Under the belt of a shrink tunnel, a blower wheel lies flat in a shallow pan and must feed heaters on two opposite sides. Two of these parts, half a turn apart about the wheel's axis, guide its air.

- Wheel: 160 mm diameter, from 9 to 59 mm above the pan's floor, turning anticlockwise seen from above.
- Gather the air over about half a turn and send it out along x, one outlet to each side.
- The heaters' fins begin 113 mm from the axis on both sides in x, and run at up to 400 °C.
- The floor has a hole of 168 mm diameter round the axis; fix the part outside it.
- Above the wheel hangs a funnel. Its outside narrows from about 96 mm radius at the deck, 91 mm above the floor, by roughly 1 mm for each millimetre down.
- Air at 165 °C; 1,200 pieces a year.

A scroll needs a wall that moves away from the wheel as it collects air. I get that from one plain arc, set off centre: 105 mm inside radius through 130°, with its centre 4 mm and 20 mm off the wheel's axis. The gap to the wheel grows from 9 mm at the tongue to 45 mm at the outlet. Straight ends of 24 and 60 mm finish the tongue and guide the outgoing air.

Along x the arc reaches 102 mm from the axis, 11 mm short of the fins. At 81 mm high the vane covers the whole wheel and still passes under the funnel's cone.

Two 14 mm feet are spot welded to the floor. The tongue's foot points outward, because inside it only 5 mm of floor is left beside the hole.

The vane is 1 mm stainless 430, laser cut, with folded feet and a rolled sweep. So close to 400 °C fins I want sheet that needs no coat.

CAD program (build123d, mm):

```python
"""Scroll vane. Two of them wrap a blower's wheel as a twin scroll, and throw its air at the heaters on both sides. Origin: on the blower's axis"""

import math
from build123d import *

X, Y, Z = Vector(1, 0, 0), Vector(0, 1, 0), Vector(0, 0, 1)
SIDES = (-1, 1)
THIN = 1
VANE_R, VANE_H, VANE_CENTRE, VANE_ARC = 105, 81, (-4, 20), 130
VANE_TAIL, VANE_FOOT = (24, 60), 14  # straight at the tongue and at the outlet


def outline(corners, radius=0):
    """A flat face through corners, which radius rounds."""
    face = Face(Wire.make_polygon([Vector(*c) for c in corners]))
    return face.fillet_2d(radius, face.vertices()) if radius else face


def folded(corners, t, bend=None):
    """The section of folded sheet. One face runs through corners and the metal lies on its left. The inside radius is a corner's third number, or bend, or t."""
    points = [Vector(*c[:2]) for c in corners]
    ways = [(b - a).normalized() for a, b in zip(points, points[1:])]
    edges = [Edge.make_line(points[k], points[k] + Z.cross(ways[k]) * t) for k in (0, -1)]
    for depth in (0, t):
        last = points[0] + Z.cross(ways[0]) * depth
        for corner, point, a, b in zip(corners[1:], points[1:], ways, ways[1:]):
            turn = math.atan2(a.cross(b).Z, a.dot(b))
            radius = math.copysign((*corner, bend or t)[2] + t * (turn > 0), turn)
            centre = point - a * radius * math.tan(turn / 2) + Z.cross(a) * radius
            start, middle, end = (centre + Z.cross(way) * (depth - radius) for way in (a, (a + b).normalized(), b))
            if (start - last).length > 1e-6:
                edges.append(Edge.make_line(last, start))
            edges.append(Edge.make_three_point_arc(start, middle, end))
            last = end
        edges.append(Edge.make_line(last, points[-1] + Z.cross(ways[-1]) * depth))
    return Face(Wire.combine(edges)[0])


def flange(a, b, out, up, t, high, high_b=None, corner=0):
    """Folds a flange square toward up, with inside radius t, on the edge a-b of a flat's inner face. out leaves the flat; high is over the outside."""
    a, b = Vector(a), Vector(b)
    middle = (out - up).normalized()
    arcs = [Edge.make_three_point_arc(*(a + up * t + way * r for way in (-up, middle, out))) for r in (t, 2 * t)]
    ends = [Edge.make_line(arcs[0] @ k, arcs[1] @ k) for k in (0, 1)]
    extrude(Face(Wire.combine(arcs + ends)[0]), (b - a).length, dir=(b - a).normalized())
    root = (out + up) * t
    leaf = outline([a + root, b + root, b + root + up * ((high_b or high) - 2 * t), a + root + up * (high - 2 * t)])
    if corner:
        leaf = leaf.fillet_2d(corner, leaf.vertices().sort_by(Axis((0, 0, 0), up))[2:])
    extrude(leaf, t, dir=out)


centre = Vector(VANE_CENTRE)
spokes = [Y.rotate(Axis.Z, -VANE_ARC), Y]
ways = [Z.cross(spoke) * s for spoke, s in zip(spokes, SIDES)]
tips = [centre + spoke * VANE_R + way * tail for spoke, way, tail in zip(spokes, ways, VANE_TAIL)]
corner = centre + Y * VANE_R + X * VANE_R * math.tan(math.radians(VANE_ARC / 2))
with BuildPart() as vane:
    extrude(Pos(0, 0, 2 * THIN) * folded([(tips[1].X, tips[1].Y), (corner.X, corner.Y, VANE_R), (tips[0].X, tips[0].Y)], THIN), VANE_H - 2 * THIN, dir=Z)
    for tip, spoke, way, tail, s in zip(tips, spokes, ways, VANE_TAIL, (1, -1)):  # feet for spot welds, outward at the tongue
        root = tip + spoke * THIN * (s > 0) + Z * 2 * THIN
        flange(root, root - way * (tail - 4), -Z, spoke * s, THIN, VANE_FOOT)

result = vane.part
```
